Design the last turning piece of a hollow robot wrist, to which a spray gun's holder is screwed. Its front takes tools by the screws, dowel and recess of ISO 9409-1-63-4-M6: four M6 on 63 mm, a 6 mm dowel and a 40 mm recess.

Distances count back from that face. A lip seal runs on a 75 mm rim at 8.5 to 13.5 mm. A bearing of 35 mm bore lies at 14 to 29 mm and is held by six M4 screws on 47 mm. A bevel gear of 34 mm bore is shrunk on at 56 to 69 mm and brings up to 60 N m. Paint hoses pass through the middle in a way at least 25 mm clear. A fixed 27.9 mm liner enters from behind, up to 60.5 mm, and needs a 1.78 mm X-ring to hold back the grease. The payload is 15 kg, the air full of solvent; 300 a year.

Bearing, gear and seal leave only a thin neck round the hoses, so it must be strong steel: 42CrMo4, turned from heat-treated bar. Nickel plating protects the face that solvent reaches.

The bore is 28 mm, which gives the fixed liner 0.1 mm of play before the gear is shrunk on, and about 0.06 mm after, as the gear squeezes the bore. The X-ring's groove is 30.8 mm across and leaves 1.6 mm of wall under the gear. There, 60 N m gives 60,000 / 2,579 = 23 MPa. The shrink fit's 0.07 mm squeezes this wall much harder: by about 210,000 x 0.07 / 34 = 432 MPa if the gear didn't give at all. That is still below the 650 MPa at which the steel yields.

The gear's seat is ground to 34.07 mm for its shrink fit. The 75 mm rim is ground too, as the seal's lip runs on it.

The tool threads lie inside that seal, so they must be blind. They are 9.5 mm deep, and the drill's point stops 0.8 mm short of the back. The M4 threads for the bearing come from behind, on a smaller circle. A drilled dot on the rim marks the axis's zero.

The part in build123d (millimetres):

```python
"""Tool flange. z = 0 is the apex of its bevel gear; the front face, from which the brief counts back, lies at z = 84."""

import math
from typing import NamedTuple
from build123d import *

class Turned(NamedTuple):
    """A turned piece along z: where it starts, and its steps (diameter, up to z) outside and inside."""
    start: float
    outside: list
    inside: list = ()


class Bearing(NamedTuple):
    """Catalogue sizes; the rings meet at the diameter `split`, and the inner one stands `proud` of the outer on one side."""
    name: str
    bore: float
    outside: float
    width: float
    split: float
    grams: float
    proud: float = 0

    @property
    def seat(self):
        """The bore that grips the outer ring."""
        return self.outside - SNUG


class Holes(NamedTuple):
    """Like holes in a face that looks out of the metal. seat: a counterbore that rises so far from the face, for the head or its washer."""
    face: Plane
    at: list
    d: float
    depth: float
    kind: str = "drill"
    through: bool = True
    size: int = 0
    seat: float = 0
    sunk: bool = False
    pitch: float = 0
    washer: bool = False

    @property
    def places(self):
        return [self.face.location * Pos(*p) for p in self.at]

    @property
    def seat_d(self):
        return (WASHERS[self.size][1] if self.washer else HEAD[self.size]) + 1

    @property
    def core(self):
        return round(self.d - {"drill": 0, "tap": self.pitch, "ream": 0.2 if self.d <= 13 else 0.5}[self.kind] + 1e-6, 1)

    @property
    def drill_depth(self):
        return self.depth + {"drill": 0, "ream": 1, "tap": 1.5 * self.pitch + 0.2}[self.kind]


class Seat(NamedTuple):
    """A machined round recess whose floor lies on the face; `cored` is the diameter that is free before, `mouth` the height of its lead-in."""
    face: Plane
    d: float
    height: float
    cored: float = 0
    mouth: float = 0

    @property
    def lead_in(self):
        return 2 * LEAD_IN if self.mouth > 8 else LEAD_IN


class Land(NamedTuple):
    """A milled face inside an outline: a rim of that width, or all of it."""
    face: Plane
    shape: list
    width: float = 0
    height: float = 4


class Keyseat(NamedTuple):
    """A keyseat in a shaft of diameter d, for a key (width, height, length), centred at z, at an angle from +x."""
    d: float
    z: float
    key: tuple
    depth: float
    angle: float = 0


FLANGE_FACE = 84
DRAFT = 1.5
LEAD_IN = 0.5
PLAY, SNUG, SHRUNK = 0.04, 0.01, 0.07  # on a shaft's diameter: sliding fit, bearing seat, ground shrink fit
PITCH = {3: 0.5, 4: 0.7, 5: 0.8, 6: 1, 8: 1.25, 10: 1.5, 12: 1.75, 16: 2, 20: 2.5}
HEAD = {3: 5.5, 4: 7, 5: 8.5, 6: 10, 8: 13, 10: 16, 12: 18, 20: 34}  # M20: its washer
WASHERS = {8: (8.4, 16, 1.6), 12: (13, 24, 2.5), 20: (21, HEAD[20], 3)}
KNUCKLE_FACE = 55
TOOL_FLANGE_D, TOOL_BOLTS, TOOL_PILOT = 75, (4, 63, 45), 40  # ISO 9409-1-63-4-M6
HOSE_BORE = 28
SMALL_BEVEL = (21, 6.5, 28)
FLANGE_BOLTS = (6, 47, 0)
J6_RING = Bearing("sealed crossed-roller bearing 35x95x15 with mounting holes to order", 35, 95, 15, 57, 620)


def polar(r, degrees):
    return r * math.cos(math.radians(degrees)), r * math.sin(math.radians(degrees))


def ring(count, diameter, first=0):
    """The points of a bolt circle."""
    return [polar(diameter / 2, first + 360 * k / count) for k in range(count)]


def grown(circles, by):
    return [(x, y, r + by) for x, y, r in circles]


def normals(circles):
    """For each circle of an outline, the angles at which the outline comes to it and leaves it."""
    leaving = [math.degrees(math.atan2(y1 - y0, x1 - x0) - math.acos((r0 - r1) / math.hypot(x1 - x0, y1 - y0)))
               for (x0, y0, r0), (x1, y1, r1) in zip(circles, circles[1:] + circles[:1])]
    return list(zip(leaving[-1:] + leaving, leaving))


def outline(circles):
    """The face inside an outline."""
    if len(circles) == 1:
        x, y, r = circles[0]
        return Face(Wire.make_circle(r, Plane((x, y, 0))))
    arcs = []
    for (x, y, r), (come, go) in zip(circles, normals(circles)):
        turn = (go - come) % 360 if r > 0 else -((come - go) % 360)
        arcs.append([Vector(x, y) + Vector(polar(r, come + turn * t)) for t in (0, 0.5, 1)])
    edges = [(Edge.make_three_point_arc(*a), Edge.make_line(a[2], b[0])) for a, b in zip(arcs, arcs[1:] + arcs[:1])]
    return Face(Wire([edge for pair in edges for edge in pair]))


def slab(circles, plane, height, edge=0, draft=DRAFT):
    """An outline raised from a plane with draft, its top edge rounded."""
    with BuildPart() as part:
        extrude(outline(circles), height, taper=draft)
        if edge:
            fillet(part.faces().sort_by(Axis.Z)[-1].edges(), edge)
    return plane * part.part


def prism(circles, plane, height, edge=0):
    return slab(circles, plane, height, edge, draft=0)


def revolved(points, place=Plane.XY):
    """A body of revolution about z through corners (r, z), or (r, z, fillet)."""
    with BuildPart() as part:
        with BuildSketch(Plane.XZ) as section:
            Polygon(*[p[:2] for p in points], align=None)
            for r, z, radius in (p for p in points if len(p) == 3):
                fillet(section.vertices().sort_by_distance((r, z, 0))[0], radius)
        revolve(axis=Axis.Z)
    return place * part.part


def up(z, frame=Location()):
    """The face at height z of a frame that looks along its axis."""
    return Plane(frame * Pos(0, 0, z))


def down(z, frame=Location()):
    """The face that looks the other way; its y is the frame's -y."""
    return Plane(frame * Pos(0, 0, z) * Rot(180, 0, 0))


def radial(r, z, angle, frame=Location()):
    """The face that looks away from a frame's axis, at a radius, height and angle."""
    return up(r, frame * Pos(0, 0, z) * Rot(0, 0, angle) * Rot(0, 90, 0))


def tapped(face, at, size, depth, through=False, pitch=0):
    return Holes(face, at, size, depth, "tap", through, size, pitch=pitch or PITCH[size])


def reamed(face, at, d, depth, through=False):
    return Holes(face, at, d, depth, "ream", through)


def zero_mark(face):
    """A drilled dot: those on the two sides of a wrist seam stand in line at the axis's zero"""
    return Holes(face, [(0, 0)], 2, 1, through=False)


def cutters(feature):
    """The solids that a machined feature takes away."""
    if isinstance(feature, Land):
        return [prism(grown(feature.shape, 1.5), feature.face, feature.height)]
    if isinstance(feature, Seat):
        r, c = feature.d / 2, feature.lead_in
        wall = [(r, feature.mouth - c), (r + c, feature.mouth), (r + c, feature.height)] if feature.mouth else [(r, feature.height)]
        return [revolved(list(dict.fromkeys([(0, 0), (r, 0), *wall, (0, feature.height)])), feature.face)]
    if isinstance(feature, Keyseat):
        return [key_place(feature) * make_key(feature.key)]
    h, r = feature, feature.d / 2
    mouth = [(0, h.seat), (h.seat_d / 2, h.seat), (h.seat_d / 2, 0), (r, 0)] if h.seat else [(0, 0), (r, 0)]
    if h.sunk:
        mouth = [(0, 0), (1.12 * h.size + 0.05, 0), (r, r - 1.12 * h.size - 0.05)]
    core = h.core / 2
    point = [] if h.through else [(core, -h.depth), (core, -h.drill_depth)]
    tip = -h.depth if h.through else -h.drill_depth - 0.6 * core
    hole = revolved(list(dict.fromkeys([*mouth, (r, -h.depth), *point, (0, tip)])))
    return [place * hole for place in h.places]


def machine(features):
    """Cuts lands, seats, holes and keyseats from the part that is being built, in their order."""
    for feature in features.values():
        add(cutters(feature), mode=Mode.SUBTRACT, clean=False)


def contour(start, steps, side):
    """The corners (r, z) along the outside (side 1) or inside (-1) of a turned piece, with a lead-in on each edge that isn't a groove's."""
    ends, points = [start, *(z for _, z in steps)], []
    drops = lambda k, n: side * (steps[k][0] - steps[n][0]) / 2 if 0 <= n < len(steps) else 9
    groove = lambda k: 0 < k < len(steps) - 1 and drops(k, k - 1) < 0 and drops(k, k + 1) < 0
    for k, (d, _) in enumerate(steps):
        for n, z, way in ((k - 1, ends[k], 1), (k + 1, ends[k + 1], -1)):
            c = 0 if groove(n) else LEAD_IN if drops(k, n) > LEAD_IN + 0.2 else drops(k, n)
            points += [(d / 2 - side * c, z), (d / 2, z + way * c)][::way] if c > 0 else [(d / 2, z)]
    return list(dict.fromkeys((round(r, 4), round(z, 4)) for r, z in points))


def turn(piece):
    """Revolves a turned piece's section into the part that is being built."""
    inside = contour(piece.start, piece.inside, -1) if piece.inside else [(0, piece.start), (0, piece.outside[-1][1])]
    add(revolved(contour(piece.start, piece.outside, 1) + inside[::-1]))


def key_place(seat):
    return Rot(0, 0, seat.angle) * Pos(seat.d / 2 - seat.depth, 0, seat.z) * Rot(0, 90, 0)


BEVEL_SEAT_D, BEVEL_SEAT = 34, 15  # a small bevel's bore, and where its shaft ends, from the apex
LINER_GROOVE = (30.8, 17.5, 19.65)


def sealed_mouth(apex, way):
    """The steps of a hose bore up to and through the groove of a liner's seal, ahead of a bend's apex (way 1) or behind it (-1)."""
    z0, z1 = sorted(apex + way * z for z in LINER_GROOVE[1:])
    return [(HOSE_BORE, z0), (LINER_GROOVE[0], z1)]


FLANGE_BACK, TOOL_DOWEL = KNUCKLE_FACE + J6_RING.width, (0, TOOL_BOLTS[1] / 2)
TOOL_FLANGE = Turned(BEVEL_SEAT, [(BEVEL_SEAT_D + SHRUNK, SMALL_BEVEL[2]), (J6_RING.bore - PLAY, FLANGE_BACK), (56, FLANGE_BACK + 0.5), (TOOL_FLANGE_D, FLANGE_FACE)],
                     [*sealed_mouth(0, 1), (HOSE_BORE, FLANGE_FACE - 5), (TOOL_PILOT, FLANGE_FACE)])
TOOL_FLANGE_CUTS = {
    "bearing threads": tapped(down(FLANGE_BACK), ring(*FLANGE_BOLTS), 4, 6.5),
    "tool threads": tapped(up(FLANGE_FACE), ring(*TOOL_BOLTS), 6, 9.5),  # ISO 9409-1-63-4-M6; blind, as they lie inside the seal
    "tool dowel": reamed(up(FLANGE_FACE), [TOOL_DOWEL], 6, 7),
    "J6 mark": zero_mark(radial(TOOL_FLANGE_D / 2, FLANGE_FACE - 4, 180)),
}


def make_key(key):
    """A round-ended key (width, height, length), after DIN 6885."""
    with BuildPart() as part:
        with BuildSketch():
            SlotOverall(key[2], key[0])
        extrude(amount=key[1])
    return part.part


with BuildPart() as part:
    turn(TOOL_FLANGE)
    machine(TOOL_FLANGE_CUTS)

result = part.part
```
